A benchtop laboratory machine of at most 70 kg stands on a deck plate held above a thin floor sheet, with the electrics between them. Design the pillar that joins the two. The faces it meets are 65.05 mm apart. On its axis, an M6 × 20 countersunk screw comes down through the 9.53 mm plate. From below comes an M6 thread 12 mm long, of a screw or a rubber foot, through the 1.52 mm sheet. At some places a tray runner stands 13.3 mm from the axis. On an uneven bench two pillars may carry the whole machine, 345 N each. Eight go into each machine, 1,200 a year.

The length is fixed at 65.05 mm, and all pillars must match so that the deck lies flat. Turning from aluminium bar gives square ends and needs no special tooling.

Strength doesn't set the diameter: 345 N on about 460 mm² at the threaded section is 0.75 MPa. A wide seat matters more, because it keeps the pillar square to the plate. At 25 mm diameter it still clears the tray runner by 0.8 mm.

Both ends are tapped M6 with 13 mm of full thread. Each screw enters about 10.5 mm, so neither bottoms, and the pillar can go in either way up. The 0.5 mm chamfers keep burrs off the seats.

CAD program (FreeCAD, mm):

```python
"""Leg."""

import FreeCAD as App
import Part
from FreeCAD import Vector

DOWN, UP = Vector(0, 0, -1), Vector(0, 0, 1)
sheet = 1.52
heavy = 1.9
plate_10 = 9.53
PITCH = {2: 0.4, 2.5: 0.45, 3: 0.5, 4: 0.7, 5: 0.8, 6: 1.0}
deck_z = 95
relief_z = 17
plate_top = deck_z - heavy
plate_bottom = plate_top - plate_10
floor_top = relief_z + sheet
leg_d, leg_length = 25, plate_bottom - floor_top


def threads(shape, point, way, d, depth):
    """A tapped hole; a blind one goes on at the core size."""
    core_d = round(d - PITCH[d], 2)
    hole = Part.makeCylinder(d / 2, depth, point, way)
    core = Part.makeCylinder(core_d / 2, depth + 2 * PITCH[d], point, way)
    return shape.cut(hole).cut(core)


r = leg_d / 2
part = Part.makeCylinder(r, leg_length)
part = part.makeChamfer(0.5, [e for e in part.Edges if isinstance(e.Curve, Part.Circle)])
part = threads(part, Vector(0, 0, 0), UP, 6, 13)
part = threads(part, Vector(0, 0, leg_length), DOWN, 6, 13)

result = part
Part.show(result)
```
